- One half of a toy rover's gear motor housing; it faces the wheel on one side of the rover and the middle on the other. It closes the gear room and holds half of the motor. 40,000 a year.
- Datum: axle axis on the joint plane; x forward, y up, z into this half.
- Other half: meets at z = 0. It has 2.1 mm holes, 3 deep, at (-9.2, 7.6) and (21.2, 7.6), and pilots for 2.2 mm screws at (-9.2, -7.6), (21.2, -7.6) and (42, -11.5).
- Axle: 3 mm, at (0, 0). Gear pin: 2 mm, at (12, 0), ending between z = 10.5 and 11.5. Gears on both reach 9.1 mm radius and end at z = 8.6.
- Motor: 20 mm round with flats 15 apart, level; x = 24.5 to 49.5, axis on y = z = 0; front boss 6.15 mm; terminals at the rear.
- Chassis: deck at y = 11; screw at x = -16, z = 5, upward into a boss ending at y = 6.5; when facing the middle, a 2.6 mm stub reaches in from z = 10.6 to 7.6 at (21.2, 7.6).
- When facing the wheel, its hub starts at z = 13.
- Grease stays in, fingers stay out.

The lid has to locate two shafts, a motor and the other half at once, so I mould it in ABS as one shell with 1.5 mm walls, parted at the joint face.

The axle runs in a 3.1 mm bore from z = 8.7 to 12.5. That leaves 0.1 mm of float to the gears and 0.5 to the wheel hub. The pin's seat is blind and ends at 11.6, so the longest pin still fits and cannot work out.

Two 2 mm dowels, 2.5 long, line up the halves. Their bosses are hollowed from outside; this keeps the plastic thin, and the front one takes the chassis stub. The cradle wraps the motor's round side and lower flat, and leaves the top flat bare under the deck. A lip at its end holds the motor's rear edge but stays clear of the terminals.

The lug for the chassis screw is a fork, open outward, so the mould needs no slide for it.

The part in CadQuery (millimetres):

```python
"""Gear lid."""

import math
import cadquery as cq

DRAFT = 1
RIB_DRAFT = 0.6
LEAD_IN = 0.3
SCREW_HOLE = 2.4
DECK_Z = 34
TYRE_D = 46
AXLE_Z = TYRE_D / 2
AXLE_D = 3
MODULE = 0.5
PINION_TEETH = 13
WHEEL_TEETH = 35
CROWN_AT = (MODULE * (PINION_TEETH + WHEEL_TEETH) / 2, 0)
TRAIN_END = 8.6
PIN_D = 2
PIN_L = 20
PIN_FOOT = -9
GEAR_PLAY = 0.1
END_FLOAT = 0.1
PIN_ROOM = 0.6  # between the blind seats: ISO 2338 lets the pin be 0.5 longer
BEARING_D, BEARING_END = 5.5, 12.5
CASE_HALF, CASE_WALL, CASE_REAR = 10.5, 1.5, -12.6
CASE_TOP = DECK_Z - AXLE_Z
MOTOR_X = 24.5
MOTOR_D = 20
MOTOR_FLATS = 15
MOTOR_L = 25
MOTOR_BOSS_D = 6.15
CASE_DOWELS, TAIL_SCREW = [(-9.2, 7.6), (21.2, 7.6)], (42, -11.5)
CASE_SCREWS = [(x, -y) for x, y in CASE_DOWELS]
BOSS_D = 4.8
DOWEL_D = 2
LUG_X, LUG_END, LUG_Z, LUG_TOP, LUG_T, TAIL_T = -16, -19.5, 5, 6.5, 3, 2


def lean(height, draft=DRAFT):
    return height * math.tan(math.radians(draft))


LUG_LEAN = lean(LUG_Z, RIB_DRAFT)


def discs(points, d, z0, z1, draft=0):
    """Round bosses or holes from z0 to z1; they narrow by the draft on their way."""
    return cq.Workplane("XY", origin=(0, 0, z0)).pushPoints(points).circle(d / 2).extrude(z1 - z0, taper=draft)


def seat(point, d, z0, z1, draft=0):
    """A hole from z0 up to z1 with a lead-in at its mouth; d holds at its far end."""
    mouth = d / 2 + lean(z1 - z0, draft)
    return (
        cq.Workplane("XZ", origin=(*point, 0))
        .polyline([(0, z0), (mouth + LEAD_IN, z0), (mouth, z0 + LEAD_IN), (d / 2, z1), (0, z1)])
        .close()
        .revolve(360, (0, 0, 0), (0, 1, 0))
    )


def case_block(inset, height):
    outline = (
        cq.Sketch()
        .rect(MOTOR_X - CASE_REAR - 2 * inset, 2 * (CASE_TOP - inset))
        .vertices("<X")
        .fillet(3 - inset)
        .reset()
        .vertices(">X")
        .fillet(2 - inset)
        .reset()
    )
    return (
        cq.Workplane("XY", origin=((CASE_REAR + MOTOR_X) / 2, 0, 0))
        .placeSketch(outline)
        .extrude(height, taper=RIB_DRAFT)
    )


def along_x(corners, x, length):
    """A prism of (y, z) corners that starts at x."""
    return cq.Workplane("YZ", origin=(x, 0, 0)).polyline(corners).close().extrude(length)


ORIGIN = (0, 0)

floor = CASE_HALF - CASE_WALL
boss_end = TRAIN_END + END_FLOAT
bore, flat, tail = MOTOR_D / 2 + 0.1, MOTOR_FLATS / 2 + 0.1, MOTOR_X + MOTOR_L + 0.2

# Wraps the motor's round side and lower flat; a lip holds its end cap
cradle = (
    cq.Workplane("YZ", origin=(MOTOR_X - 1, 0, 0))
    .circle(bore + CASE_WALL)
    .extrude(tail + CASE_WALL - MOTOR_X + 1)
    .intersect(
        along_x(
            [
                (-flat - CASE_WALL, 0),
                (flat, 0),
                (flat - lean(bore), 2 * bore),
                (-flat - CASE_WALL + lean(2 * bore, RIB_DRAFT), 2 * bore),
            ],
            MOTOR_X - 1,
            tail,
        )
    )
)
room = (
    cq.Workplane("YZ", origin=(MOTOR_X, 0, 0))
    .circle(bore)
    .extrude(tail - MOTOR_X)
    .intersect(
        along_x([(-flat, 0), (2 * flat, 0), (2 * flat, bore), (-flat + lean(bore, RIB_DRAFT), bore)], MOTOR_X, tail)
    )
    .union(along_x([(-flat, 0), (2 * flat, 0), (2 * flat, 7), (-flat + lean(7, RIB_DRAFT), 7)], MOTOR_X, tail))
)
end_draft = (
    cq.Workplane("XZ", origin=(0, MOTOR_D, 0))
    .polyline(
        [
            (tail + CASE_WALL, 0),
            (tail + CASE_WALL, MOTOR_D),
            (tail + CASE_WALL - lean(MOTOR_D, RIB_DRAFT), MOTOR_D),
        ]
    )
    .close()
    .extrude(2 * MOTOR_D)
)
lid = (
    cradle.cut(room)
    .cut(end_draft)
    .cut(cq.Workplane("XY", origin=(MOTOR_X - 1, -flat, 0)).box(1, 3 * flat, 7, centered=False))
)

lid = lid.union(case_block(0, CASE_HALF)).cut(case_block(CASE_WALL, floor))
lid = lid.cut(
    cq.Workplane("YZ", origin=(MOTOR_X - CASE_WALL - 0.5, 0, 0))
    .circle((MOTOR_BOSS_D + 0.1) / 2)
    .extrude(CASE_WALL + 0.5)
)
lid = lid.union(discs(CASE_SCREWS + CASE_DOWELS, BOSS_D, CASE_HALF - 0.5, 0, RIB_DRAFT))

# Axle bearing, and the boss of the gear pin
lid = (
    lid.union(discs([ORIGIN], BEARING_D, floor, boss_end, DRAFT))
    .union(discs([ORIGIN], BEARING_D + 1, CASE_HALF, BEARING_END, DRAFT))
    .cut(seat(ORIGIN, AXLE_D + GEAR_PLAY, boss_end, BEARING_END, RIB_DRAFT))
    .union(discs([CROWN_AT], BOSS_D, floor, boss_end, DRAFT))
)

# Forked lug for the screw into the chassis
slot = SCREW_HOLE / 2
lug = (
    cq.Workplane("XY", origin=((LUG_END + CASE_REAR + 0.7) / 2, LUG_TOP - LUG_T / 2, 0))
    .rect(CASE_REAR + 0.7 - LUG_END, LUG_T + 2 * LUG_LEAN)
    .extrude(LUG_Z + 3, taper=RIB_DRAFT)
)
fork = (
    cq.Sketch()
    .polygon(
        [
            (LUG_X - slot, LUG_Z - slot),
            (LUG_X + slot, LUG_Z - slot),
            (LUG_X + slot + 0.1, CASE_HALF),
            (LUG_X - slot - 0.1, CASE_HALF),
            (LUG_X - slot, LUG_Z - slot),
        ]
    )
    .vertices("<Y")
    .fillet(1.1)
    .reset()
)
lid = lid.union(lug).cut(cq.Workplane("XZ", origin=(0, CASE_TOP, 0)).placeSketch(fork).extrude(CASE_TOP))

lid = lid.union(discs([CROWN_AT], BOSS_D, CASE_HALF, BEARING_END, DRAFT)).cut(
    seat(CROWN_AT, PIN_D + 0.05, boss_end, PIN_FOOT + PIN_L + PIN_ROOM)
)

tail_boss = (
    cq.Workplane("XY", origin=(TAIL_SCREW[0], TAIL_SCREW[1] + 0.5, 0))
    .placeSketch(cq.Sketch().rect(BOSS_D, BOSS_D + 1).vertices().fillet(1.5).reset())
    .extrude(TAIL_T, taper=DRAFT)
)
dowels = discs(CASE_DOWELS, DOWEL_D, 0, -2.5).faces("<Z").edges().chamfer(LEAD_IN)

result = (
    lid.union(tail_boss)
    .cut(discs(CASE_SCREWS, SCREW_HOLE + 0.2, CASE_HALF, 0, RIB_DRAFT))
    .cut(discs([TAIL_SCREW], SCREW_HOLE, 0, TAIL_T))
    .union(dowels)
    .cut(discs(CASE_DOWELS, BOSS_D - 2, CASE_HALF, CASE_WALL, RIB_DRAFT))
)
```
